This is one half of a hand-set tilt joint that holds the head of a medical stand at steps of 5° against 25 N m. Measured from the plane where the halves mesh, the other half is a 40 mm disc with 60° face teeth between 30 and 35 mm diameter, an 11 mm pivot bore from 1 to 7.5 mm deep, and two 8.2 mm curved slots, opposite each other at 10.6 mm radius, for 8 mm end-stop pins that this half carries; it lifts 1.2 mm to change step. An M8 stud comes through from the back, turns in this half, and its 9.6 mm head, 3 mm thick, must stop it after 1.4 mm of unscrewing. A 20 mm stem joins the rim, the joint is 22 mm wide in all, and we need 1,000 a year.

Steps of 5° mean 72 teeth. At a mean radius of 16.25 mm, 25 N m is 1.5 kN round the ring, and the 60° flanks turn that into at most 890 N of parting force, which a hand knob can hold.

I turn the disc from 304 stainless, which can be welded to a stainless stem. A 10.94 mm pilot stands 9.2 mm out of the meshing plane. When the other half lifts 1.2 mm, its bore ends at 8.7 mm, so it is still guided over its full length.

The M8 thread runs through the pilot and is 13.8 mm long. Behind it, a 10 mm well, 6.4 mm deep, takes the stud's head, and its floor is the stop that keeps the knob captive.

Two reamed holes hold the stop pins between pilot and teeth. They end 2 mm short of the outer face, so nothing shows. Teeth and holes are cut in one set-up, because the stops must agree with the steps.

The part in FreeCAD (millimetres):

```python
"""Tapped disc."""

import FreeCAD as App
import Part
from FreeCAD import Vector
from math import cos, pi, radians, sin, tan

LEAD_IN = 0.5
PIN_PRESS = 0.02  # the holes for the stop pins are this much under size
UP = Vector(0, 0, 1)
SIDES = (-1, 1)


def polar(r, angle):
    return r * cos(radians(angle)), r * sin(radians(angle))


def turned(profile):
    """Revolves a half section of corners (diameter, z) about Z."""
    points = [Vector(d / 2, 0, z) for d, z in profile]
    section = Part.Face(Part.makePolygon(points + points[:1]))
    return section.revolve(Vector(0, 0, 0), UP, 360)


KNUCKLE_D, KNUCKLE_W, KNUCKLE_GAP = 40, 22, 0.4
KNUCKLE_CHAMFER = 0.3
SERRATIONS = 72
SERRATION_V = 60
SERRATION_D = (30, 35)
SERRATION_BREAK = 0.12
SERRATION_FLOOR = 1
RUN_OUT_D = 38.4
PILOT_D = 11
PILOT_L = 9.2
PILOT_PLAY = 0.06
STUD_WELL_D = 10
STUD_WELL_FLOOR = 4.6
TILT_PIN = 8
TILT_PIN_R = 10.6
TILT_PIN_SEAT = 7.5
TILT_PIN_ANGLES = (90, 270)


def serration_root(r):
    return r * tan(pi / 2 / SERRATIONS) / tan(radians(SERRATION_V / 2))


def serration_crest(d):
    return serration_root(d / 2) - SERRATION_BREAK


def disc(middle):
    """Half section of a knuckle disc, from the corners of its middle outward; the teeth mesh at z = 0."""
    inner, outer = SERRATION_D
    return [*middle, (inner, SERRATION_FLOOR), (inner, -serration_crest(inner)), (outer, -serration_crest(outer)), (outer, SERRATION_FLOOR),
            (RUN_OUT_D, SERRATION_FLOOR), (RUN_OUT_D, KNUCKLE_GAP / 2), (KNUCKLE_D, KNUCKLE_GAP / 2),
            (KNUCKLE_D, KNUCKLE_W / 2 - KNUCKLE_CHAMFER), (KNUCKLE_D - 2 * KNUCKLE_CHAMFER, KNUCKLE_W / 2)]


TAPPED_DISC = disc([(STUD_WELL_D, KNUCKLE_W / 2), (STUD_WELL_D, STUD_WELL_FLOOR), (8, STUD_WELL_FLOOR), (8, -PILOT_L),
                    (PILOT_D - PILOT_PLAY - 2 * LEAD_IN, -PILOT_L), (PILOT_D - PILOT_PLAY, -PILOT_L + LEAD_IN),
                    (PILOT_D - PILOT_PLAY, SERRATION_FLOOR)])
SERRATION_ANGLES = [(k + 0.25) * 360 / SERRATIONS for k in range(SERRATIONS)]
TILT_PIN_HOLES = [Part.makeCylinder((TILT_PIN - PIN_PRESS) / 2, TILT_PIN_SEAT + 0.5, Vector(*polar(TILT_PIN_R, a), SERRATION_FLOOR), UP)
                  for a in TILT_PIN_ANGLES]


def serrate(body):
    """Radial V teeth."""
    def vee(r):
        top = serration_crest(r * 2) + SERRATION_BREAK / 2
        half = (serration_root(r) + top) * tan(radians(SERRATION_V / 2))
        points = [Vector(r, 0, serration_root(r)), *(Vector(r, s * half, -top) for s in SIDES)]
        return Part.makePolygon(points + points[:1])
    groove = Part.makeLoft([vee(SERRATION_D[0] / 2 - 0.3), vee(SERRATION_D[1] / 2 + 0.3)], True, True)
    return body.cut([groove.rotated(Vector(0, 0, 0), UP, a) for a in SERRATION_ANGLES])


result = serrate(turned(TAPPED_DISC)).cut(TILT_PIN_HOLES)
Part.show(result)
```
